Two of these supports a year hold up the rear of an equipment lid on an outdoor rover. Taking the floor of the box below as datum, the lid's underside is at 236 mm and its M4 countersunk screw comes down 10 mm inside the box's 5 mm side wall, which is 150 mm high, has an 8 mm inside bend at its foot and offers M6 clearance holes at 27 and 115 mm. Along the wall, screw heads begin 13 mm from the support's centre line on one side and a mast tube 19 mm from it on the other; the lid and the mast's stay load each support with up to 80 N vertically and 20 N sideways.

The load is small: 20 N acting 121 mm above the upper wall screw bends a 20 mm square bar to about 2 MPa. Threads decide the section instead. A 20 mm bar takes M6 threads 13 mm deep from the side and an M4 thread in its top, and its half-width of 10 mm stays clear of the screw heads and the mast.

So this is a piece of 20 × 20 mm aluminium 6061-T6 bar, sawn to 226 mm, drilled in a jig, tapped and anodised. It starts 10 mm above the floor, which clears the wall's bend and lets it lie flat against the side. A folded sheet post would need clinch nuts and a flange for the lid's screw, which is more work for two pieces.

The part in CadQuery (millimetres):

```python
"""Rear post, drawn where it stands on the rover: z is up, the box's floor is at z = 335 and the inside of its side wall at x = 95."""

import math
import cadquery as cq

PITCH = {2.5: 0.45, 3: 0.5, 4: 0.7, 5: 0.8, 6: 1, 8: 1.25, 10: 1.5, 12: 1.5}  # ISO coarse threads, and the fine one of a cable gland

SPINE_T = 5
SPINE_W = 190
FOOT_Z = 345
LID_Z = 571
LID_T = 3
POST = 20
POST_X, POST_Y = SPINE_W / 2 - POST / 2, -92
# d, length, grip: what lies between head and thread
POST_SCREWS = (6, 16, SPINE_T)
LID_SCREWS = (4, 12, LID_T)


def thread_depth(d, length, grip):
    return math.ceil(length - grip + 2 * PITCH[d])


def tapped_holes(mouths, d, length, grip):
    pitch, depth = PITCH[d], thread_depth(d, length, grip)
    return mouths.cboreHole(round(d - pitch, 1), d, depth, depth + 2 * pitch)


bar = (
    cq.Workplane("XY", origin=(POST_X, POST_Y, FOOT_Z))
    .rect(POST, POST)
    .extrude(LID_Z - FOOT_Z)
)

side = cq.Workplane("YZ", origin=(SPINE_W / 2, 0, 0))
bar = tapped_holes(bar.copyWorkplane(side).pushPoints([(POST_Y, z) for z in (362, 450)]), *POST_SCREWS)

top = cq.Workplane("XY", origin=(0, 0, LID_Z))
bar = tapped_holes(bar.copyWorkplane(top).pushPoints([(POST_X, POST_Y)]), *LID_SCREWS)

result = bar
```
